The latches of a lift-off cabinet door catch behind a flat steel keeper bar, which is carried by the sheet-steel panel round the door. Something must hold each end of that bar at the right distance.

- The panel is 1.5 mm thick. The bar's near face must lie 16 mm from the panel's outer face.
- The bar is 20 mm high and 470 mm long, centred on a door opening 430 mm wide. At each end, therefore, a land 20 x 20 mm is available, where bar and panel overlap.
- The support's axis lies 224 mm from the middle of the opening, at half the bar's height.
- Panel and bar are steel, and are painted together after joining.
- A person may push or pull the shut door with 100 N, shared by the two ends.
- Sixty a year, for indoor use.

Bar and panel are both steel and are painted as one, so the simplest support is a solid steel stub welded to each. It is sawn from 14 mm round bar in S235, the same family of steel as its neighbours, and needs no thread or bore.

Its length sets where the latch catches: 16 - 1.5 = 14.5 mm.

The diameter follows from the 20 mm land. Fourteen millimetres leaves 3 mm of bar above and below for the weld. Sideways, the stub stays 2 mm clear of the door opening and 4 mm inside the end of the bar.

Strength doesn't decide the size. Half of 100 N on π/4 x 14² = 154 mm² is 0.3 MPa. The thickness serves the weld, and gives the thin panel a broad foot.

The model, in CadQuery:

```python
"""Keeper spacer."""

import cadquery as cq

SKIN = 1.5
INSET = 16
SPACER_D = 14

length = INSET - SKIN

result = cq.Workplane("XY").circle(SPACER_D / 2).extrude(length)
```
